A nylon roller turns between the two arms of a steel caster fork under a light robot car, and this piece is what it turns on.

Measured along the roller's axis from the fork's middle plane, each arm reaches from 11.5 to 12.5 mm and has a 4.1 mm hole. The roller's hub fills the space up to 11.2 mm on either side. Its bore is 4.2 mm at the middle and slightly wider toward the ends, so it bears at the middle. The worst load is 8.8 N, when a knock puts the car's whole weight on the roller, which turns at up to 600 rpm. Nobody will service the joint, and it must not come loose or pinch the roller. 20,000 a year, for dry rooms.

Since the roller bears at the middle, the axle is a beam between the arms, 24 mm apart: 8.8 x 24 / 4 = 53 N mm. A 4 mm round has 6.3 mm³, so the stress is 8.4 MPa, small for any steel.

A screw and nut could work loose, and nobody will retighten them. I use a long rivet in cold-heading steel, zinc plated. It has a formed head 7 mm across and 1.2 mm high. The other end is peened to 6 mm across and 1 mm high, which still covers the hole by almost 1 mm all round.

The shank is plain over its 25 mm grip. A shoulder would stop the arms from closing in, but it couldn't pass through the arm's hole. The peening must therefore stop at 25 mm: the hub has only 0.3 mm a side, and a harder blow would pinch it.

The model, in OpenSCAD:

```openscad
// Caster axle.

$fn = 96;

FORK_R = 12.5;
AXLE_D = 4.0;
AXLE_HEAD = [7.0, 1.2];  // diameter, height
AXLE_SET = [6.0, 1.0];

// Section points of a rivet's head that stands on z, from its rim to the axis.
function rivet_head(size, z, way) =
    let (d = size[0], h = size[1])
    [[d / 2, z], [d / 2, z + way * h / 2], [d / 2 - h, z + way * h], [0, z + way * h]];

function reversed(points) = [for (i = [len(points) - 1 : -1 : 0]) points[i]];

module axle() {
    rotate_extrude()
        polygon(concat(
            reversed(rivet_head(AXLE_HEAD, -FORK_R, -1)),
            [[AXLE_D / 2, -FORK_R], [AXLE_D / 2, FORK_R]],
            rivet_head(AXLE_SET, FORK_R, 1)
        ));
}

axle();
```
